Our battery has a power socket of each polarity on both sides, so that a second unit can be linked. A conductor must join the two sockets of one polarity across the cabinet.

Each socket ends inside in a flat copper tail, 17 mm wide, with an 8.5 mm hole for an M8 bolt. The front faces of both tails lie in one plane, and the holes are level, 189 mm either side of the cabinet's middle. The tails hang on two separately welded walls, so allow the spacing to be 2 mm out. The sockets' mouldings begin 14 mm outside the holes. The conductor of the other polarity runs parallel, 58 mm away.

Supply often enters on one side and leaves on the other, so count on 150 A continuous over the full length, in still air at up to 40 °C. Transport brings a 15 g shock, front to back. Quantity: 4,000 a year.

Both tails face the same way in one plane, so a straight, flat bar does the job and needs no fold. I cut it by laser from 3.04 mm copper, 25 mm wide and 403 mm long, and tin it.

Its 76 mm² carry 150/76 = 2.0 A/mm². Over 378 mm the resistance is about 0.087 mΩ, so the bar loses 150² x 0.000087 = 2 W, which still air can take away. The bar of the other polarity is 33 mm off, edge to edge.

The holes are slots, 11 x 9 mm, lying lengthwise. Each M8 bolt can shift 1.5 mm either way, which covers the 2 mm between the two welded walls. The ends stop 12.5 mm past the bolts' axes, clear of the mouldings.

The bar weighs 0.27 kg, so the shock puts 0.27 x 9.81 x 15 = 40 N on it. Taken as hinged at its bolts, it sees 40 x 378/8 = 1,900 N·mm on 38 mm³, or 50 MPa.

The model, in build123d:

```python
"""Socket rail. Joins the two sockets of one polarity."""

from build123d import *

RIGHT, LEFT = -1, 1
SIDES = (RIGHT, LEFT)
THICK = 3.04
CLEAR = {3: 3.4, 4: 4.5, 6: 6.6, 8: 9}
WIDTH = 550
SIDE_Y = WIDTH / 2
POCKET_Y = SIDE_Y - 50
BAR_W = 25
TAIL_HOLE = 36
TAIL_Y = POCKET_Y - TAIL_HOLE


def slots(plane, spots, size, rotation=0, reach=5):
    """Cuts round-ended slots to both sides of the plane."""
    with BuildSketch(plane) as sketch:
        with Locations(*spots):
            SlotOverall(*size, rotation=rotation)
    extrude(sketch.sketch, reach, both=True, mode=Mode.SUBTRACT)


def flat_sheet(length, width, t, radius=2):
    with BuildPart() as sheet:
        with BuildSketch():
            RectangleRounded(length, width, radius)
        extrude(amount=t)
    return sheet.part


with BuildPart() as bar:
    add(flat_sheet(2 * TAIL_Y + BAR_W, BAR_W, THICK, 3))
    slots(Plane.XY, [(i * TAIL_Y, 0) for i in SIDES], (CLEAR[8] + 2, CLEAR[8]))

result = bar.part
```
